A column oven runs at up to 80 °C, and a cut-out trips at 110 °C. Its door wraps round the cabinet's corner. This part insulates the door's side wing, which people touch.

The wing is a steel sheet with a stainless skin 12 mm inside it. Measured from the inner face of the door's front fold, the steel ends at 123.75 mm, and the fold's bend takes up the first 1.5 mm. The skin is 450 mm high. Two hinge leaves, each 2 mm thick and 50 mm long, lie on the steel between 109.5 and 121.5 mm. Keep the loss through this wing below 10 W in a 25 °C room. We build 1,500 doors a year.

Melamine foam stands 200 °C, well above the cut-out, and is soft enough to give over the hinge leaves. So a plain rectangle will do, without pockets. It is cut on a steel-rule die from 12 mm sheet, which fills the gap, and is bonded to the steel.

It measures 118.5 x 450 mm. It starts 2.5 mm from the fold's inner face, clear of the bend, and ends 2.75 mm before the steel does, so no foam shows at the hinge edge. Its height matches the skin's.

The loss is 0.0533 m² x 55 K x 0.035 / 0.012 = 8.6 W, inside the limit. The squeezed spots over the hinges add a little.

The part in CadQuery (millimetres):

```python
"""Door side foam.

x runs from front to rear, with the inner face of the door's front fold at x = 55.5.
y runs up, with the skin's lower edge at y = 132. z runs from the skin (0) to the steel (12).
"""

import cadquery as cq

CHASSIS_Y = 54
HINGE_Y = 180
FOAM = 12
OVEN_Z = (130, 584)

u = (CHASSIS_Y + 4, HINGE_Y - 3.5)
v = (OVEN_Z[0] + 2, OVEN_Z[1] - 2)

sheet = cq.Workplane("XY", origin=(u[0], v[0], 0)).box(u[1] - u[0], v[1] - v[0], FOAM, centered=False)

result = sheet
```
